Beside the rotor on our balancing machine stands a small sensor that reads a mark on the shaft. It hangs on a boom, and the boom's clamp needs an upright to slide on.

Heights are from the bed's machined top. A T-slot runs along the bed, with its floor at -25 mm. In it slides a bought T-nut, thread M12, from -8 to -24 mm. On the bed lies a round steel base, 46 mm across and 22 mm high, with 2 mm chamfers and a 12.5 mm bore over the nut.

The boom's clamp is 25 mm high and has a 16.25 mm bore. Its middle is usually at 478 mm, but must go up to 580 mm, and the clamp must come off over the top.

One person moves the whole stand along the slot for a new rotor. It should survive a careless knock of 50 N at 478 mm. We need 100 a year for oily, dusty workshops.

One piece serves as upright and as clamping bolt. Turning it by its top draws the T-nut up, and its shoulder presses the base onto the bed.

It is 16 mm bright C45 bar, which fits the clamp's bore as delivered. Only the foot is turned down to 12 mm and threaded. The foot ends at -22 mm, 3 mm above the slot's floor, with 14 mm of thread in the nut.

Flats 14 mm across at the upper end put the spanner within easy reach, and the clamp still slides off over them. The top is at 605 mm, so a clamp set at 580 mm is fully on the bar.

At 30 N m the foot pulls with 30 / (0.2 × 0.012) = 12.5 kN. The post then tips on its 16 mm shoulder only beyond 12.5 kN × 8 mm = 100 N m, and the wider base holds longer. The knock makes 50 × 456 mm ≈ 23 N m at the shoulder, where the bar sees 22,800 / 402 mm³ ≈ 57 MPa.

Tightening loads the post more than the knock does. A hand 150 mm out on the spanner pulls with 30 / 0.15 = 200 N, at 601 mm. Left to the post alone, that makes 200 × 579 mm ≈ 116 N m at the shoulder and tilts it. So the other hand must hold the spanner's head against the pull, both to tighten and to loosen.

The part in FreeCAD (millimetres):

```python
"""Stand post. Its M12 end draws the T-nut up, and its shoulder clamps the base on the way."""

import FreeCAD as App
import Part
from FreeCAD import Vector

SIDES = (-1, 1)
STAND_D = 16
STAND_H = 605
STAND_BASE_H = 22
STAND_THREAD = (-22, 2)
STAND_FLATS, STAND_FLATS_L = 14, 8  # for a spanner


def turned(corners):
    """Revolves corners (radius, z) about z."""
    points = [Vector(r, 0, z) for r, z in corners]
    face = Part.Face(Part.makePolygon(points + points[:1]))
    return face.revolve(Vector(0, 0, 0), Vector(0, 0, 1), 360)


def flats(across, start, end):
    """The two blocks to cut away for a spanner's flats."""
    return [
        Part.makeBox(
            across / 2, 2 * across, end - start,
            Vector(min(s * across / 2, s * across), -across, start),
        )
        for s in SIDES
    ]


thread_r, stand_r, edge = 12 / 2, STAND_D / 2, 1.2
post = turned([
    (0, STAND_THREAD[0]),
    (thread_r - edge, STAND_THREAD[0]),
    (thread_r, STAND_THREAD[0] + edge),
    (thread_r, STAND_BASE_H),
    (stand_r, STAND_BASE_H),
    (stand_r, STAND_H - edge),
    (stand_r - edge, STAND_H),
    (0, STAND_H),
])
post = post.cut(flats(STAND_FLATS, STAND_H - STAND_FLATS_L, STAND_H))

result = post
Part.show(result)
```
